This body holds a 28,000 rpm grinder motor upright on one axis; from its lower end, z = 0, it stands 5 mm deep in a 61.7 mm socket, pulled down by four M4 screws at radius 22 mm. Inside go a 56 mm stator (z = 47 to 92, two M4 bolts at radius 23.5 mm), a 19 mm bearing (underside at z = 5, on a 1.5 mm spring), a 57 mm fan (z = 112 to 127) and a baffle seated on a cone of radius 29.2 mm at z = 109.5 and 32.5 mm at z = 113.5, while an end shield with a 64 mm spigot, 2 mm deep, sits on the top at z = 127 with four M4 screws at radius 36 mm; between its four lugs it leaves a gap 3.5 mm high, through which the fan's air leaves. Two 18 mm brush holders enter front and rear at z = 22, shoulders at radius 35 mm, each keyed from below at radius 27 mm; air enters beside them through openings under 4 mm, leads leave downward, the lifting load is 100 N, and 20,000 are made yearly.

Tube, flare, floor and bearing hub all have to share one axis, so I make them as one A380 die casting. It parts lengthwise, with one slide for the inside, drawn out at the flared end.

The tube is 61 mm across. Its wall is 2.5 mm round the stator, which rests on a 1 mm ledge and is bolted into floor bosses that reach up to z = 9 mm. Above, the body flares to 84 mm to give the fan's air a way out and to make room for the end shield's screws.

Stator seat, bearing pocket and spigot bore are machined in one set-up, so errors between clampings can't push the rotor off centre. The pocket is 19.01 mm, which lets the bearing slide on its spring.

Bosses 23 mm across carry the brush holders, with an M3 hole under each for a keying screw. Beside them are eight slots, 3 x 23 mm. Two 16 x 7 mm windows in the floor pass leads and air.

The part in CadQuery (millimetres):

```python
"""Housing."""

import math

import cadquery as cq

TAP_DRILL = {3: 2.5, 4: 3.3}
DRAFT, BOSS_D, STOCK = 2, 8, 0.5  # die castings: draft, screw bosses, stock on machined faces
BREAK = 0.5  # chamfer at fits
MOUNT_R = 22
TUBE_R, FLARE_R, HOUSING_H, FLARE_Z0, FLARE_Z1 = 30.5, 42, 127, 107, 121
BRUSH_Z, BRUSH_BOSS_D, BRUSH_BOSS_R, BRUSH_BOSS_EDGE = 22, 23, 35, 1.2
VENT_X, VENT_W, VENT_H = (13.5, 20), 3, 23  # the same at the back, as is the brush boss
FLOOR_T, FLOOR_BOSS_H, HUB_D, HUB_H, POCKET_Z = 3, 9, 26, 11.5, 3.5
WINDOW_Y, WINDOW_L, WINDOW_W = 19, 16, 7  # for air and leads
GRUB_R = 27
GRUB_BOSS_D = 6
GRUB_BOSS_H = 12
LEDGE_R, SEAT_H = 27, 40  # under and round the stator
THROAT, MOUTH = (28.4, 108.5), (39, 121.5)  # radius and height at each end of the flare's inside
LUG_SCREW_R = 36
SPIGOT_D = 64
SPIGOT_H = 2
STATOR_D, STATOR_Z, STACK, STATOR_SCREW_R = 56, 47, 45, 23.5
LOWER_BEARING = (7, 10.8, 19, 6)
HOLDER_D = 18
LOWER_PLAY = 0.01


def polar(radius, count, start=0):
    """Places on a circle, with x pointing outwards."""
    return [cq.Location((0, 0, 0), (0, 0, 1), start + 360 * i / count) * cq.Location((radius, 0, 0)) for i in range(count)]


MOUNT_PLACES = polar(MOUNT_R, 4, 45)
STATOR_PLACES = polar(STATOR_SCREW_R, 2)
GRUB_PLACES = polar(GRUB_R, 2, -90)
LUG_PLACES = polar(LUG_SCREW_R, 4, 45)
BRUSH_FACES = [cq.Location((0, 0, 0), (0, 0, 1), side) * cq.Location((0, -BRUSH_BOSS_R, BRUSH_Z), (1, 0, 0), 90) for side in (0, 180)]
LUG_TAP, LUG_DRILL = 7.5, 9


def section(points, corners=()):
    """Half section (radius, height) for a revolve; corners: (index of a point, fillet radius)."""
    sketch = cq.Sketch().polygon([*points, points[0]])
    for index, radius in corners:
        sketch = sketch.reset().vertices(cq.selectors.NearestToPointSelector((*points[index], 0))).fillet(radius)
    return sketch.reset()


def turned(points, corners=()):
    return cq.Workplane("XZ").placeSketch(section(points, corners)).revolve(360, (0, 0, 0), (0, 1, 0))


def drafted_slot(length, width, height, draft):
    """Slot from z = 0 to the height (up or down), narrower at the far end if the draft is positive."""
    spread = -2 * abs(height) * math.tan(math.radians(draft))
    return (
        cq.Workplane()
        .slot2D(length, width)
        .workplane(offset=height)
        .slot2D(length + spread, width + spread)
        .loft(ruled=True)
    )


def placed(tool, places):
    return cq.Compound.makeCompound([tool.val().moved(place) for place in places])


def creases(part, inside=True):
    """Sharp inside corners. The outside corners of a room are the inside corners of its casting."""
    found = []
    for edge in part.Edges():
        middle = edge.positionAt(0.5)
        normals = [face.normalAt(middle) for face in edge.ancestors(part, "Face").Faces()]
        step = normals[0] - normals[-1]
        if step.Length > 0.3 and part.isInside(middle + step * 0.05) == inside:
            found.append(edge)
    return found


def tapped(thread, tap_depth, drill_depth):
    """The room of a blind tapped hole, down from z = 0."""
    core = TAP_DRILL[thread] / 2
    return turned([(0, 0), (thread / 2, 0), (thread / 2, -tap_depth), (core, -tap_depth), (core, -drill_depth), (0, -drill_depth - 0.6 * core)])


def housing_room():
    """The inside of the housing as cast."""
    seat, top = STATOR_D / 2, HOUSING_H + STOCK
    room = turned([(0, FLOOR_T), (LEDGE_R - 0.7, FLOOR_T), (LEDGE_R, STATOR_Z), (seat - 0.25, STATOR_Z + SEAT_H), (seat + 0.1, STATOR_Z + SEAT_H + 1),
                   THROAT, MOUTH, (MOUTH[0] + 0.3, top), (0, top)], [(1, 1), (6, 2)])
    lug_w = 2 * (LUG_SCREW_R - SPIGOT_D / 2 + STOCK)
    lug = drafted_slot(8 + lug_w, lug_w, FLARE_Z0 - top, -1)
    room = room.cut(placed(lug, [place * cq.Location((4, 0, top)) for place in LUG_PLACES]))
    for places, d, height in ((MOUNT_PLACES + STATOR_PLACES, BOSS_D, FLOOR_BOSS_H), (GRUB_PLACES, GRUB_BOSS_D, GRUB_BOSS_H)):
        boss = drafted_slot(8 + d, d, -height, -DRAFT)
        room = room.cut(placed(boss, [place * cq.Location((4, 0, height)) for place in places]))
    pocket = LOWER_BEARING[2] / 2 - STOCK
    room = room.cut(turned([(7, 0), (HUB_D / 2 + 2, 0), (HUB_D / 2 + 2, FLOOR_T), (HUB_D / 2 + 0.3, FLOOR_T), (HUB_D / 2, HUB_H), (pocket + 1.5, HUB_H),
                            (pocket + 0.1, HUB_H - 1.8), (pocket - 0.2, POCKET_Z + STOCK), (7.25, POCKET_Z + STOCK)], [(3, 1), (7, 0.6)]))  # hub, with a lead-in for the bearing
    room = room.union(turned([(0, 0), (7, 0), (7.25, POCKET_Z + STOCK), (0, POCKET_Z + STOCK)]))
    screw_hole = turned([(0, 0), (1.25, 0), (1.55, FLOOR_BOSS_H), (0, FLOOR_BOSS_H)])
    room = room.union(placed(screw_hole, MOUNT_PLACES + STATOR_PLACES))
    window = drafted_slot(WINDOW_L, WINDOW_W, FLOOR_T, -DRAFT)
    room = room.union(placed(window, [cq.Location((0, y, 0)) for y in (-WINDOW_Y, WINDOW_Y)]))
    edges = [edge for edge in creases(room.solids().val(), False) if FLOOR_T - 0.1 <= edge.positionAt(0.5).z <= GRUB_BOSS_H + 0.5]
    return room.newObject(edges).fillet(0.6)


def housing_casting():
    top = HOUSING_H + STOCK
    body = turned([(0, 0), (TUBE_R - 0.8, 0), (TUBE_R, 0.8), (TUBE_R, FLARE_Z0), (FLARE_R, FLARE_Z1), (FLARE_R, top), (0, top)], [(3, 2), (4, 1)])
    boss_r, hole_r = BRUSH_BOSS_D / 2, HOLDER_D / 2 - 0.3
    boss = turned([(0, 0), (boss_r, 0), (boss_r + 9 * math.tan(math.radians(1.5)), -9), (0, -9)], [(1, BRUSH_BOSS_EDGE)])
    hole = turned([(0, 0), (hole_r, 0), (hole_r - 12 * math.tan(math.radians(DRAFT)), -12), (0, -12)])
    vent = drafted_slot(VENT_H, VENT_W, -15, 1.2)
    vent_places = [
        face * cq.Location((way * x, 0, TUBE_R - BRUSH_BOSS_R - 2), (0, 0, 1), 90)
        for face in BRUSH_FACES
        for x in VENT_X
        for way in (-1, 1)
    ]
    return (
        body.union(placed(boss, BRUSH_FACES))
        .cut(placed(hole, BRUSH_FACES))
        .cut(placed(vent, vent_places))
        .cut(housing_room())
    )


spigot, depth = SPIGOT_D / 2, HOUSING_H - SPIGOT_H - 0.5
housing = (
    housing_casting()
    .cut(cq.Workplane(origin=(0, 0, HOUSING_H)).box(3 * FLARE_R, 3 * FLARE_R, 2 * STOCK, centered=(True, True, False)))
    .cut(turned([(0, depth), (spigot, depth), (spigot, HOUSING_H - BREAK), (spigot + BREAK, HOUSING_H), (0, HOUSING_H)]))
    .cut(cq.Workplane(origin=(0, 0, STATOR_Z)).circle(STATOR_D / 2).extrude(STACK))
    # seat of the 607 bearing, H7: the ring slides in it
    .cut(cq.Workplane(origin=(0, 0, POCKET_Z)).circle((LOWER_BEARING[2] + LOWER_PLAY) / 2).extrude(HUB_H))
    .cut(cq.Workplane("XZ", origin=(0, 0, BRUSH_Z)).circle(HOLDER_D / 2).extrude(FLARE_R, both=True))
    .cut(cq.Workplane().pushPoints(MOUNT_PLACES + STATOR_PLACES).circle(2).extrude(FLOOR_BOSS_H))
    .cut(cq.Workplane().pushPoints(GRUB_PLACES).circle(1.5).extrude(BRUSH_Z))
    .cut(placed(tapped(4, LUG_TAP, LUG_DRILL), [place * cq.Location((0, 0, HOUSING_H)) for place in LUG_PLACES]))
)

result = housing
```
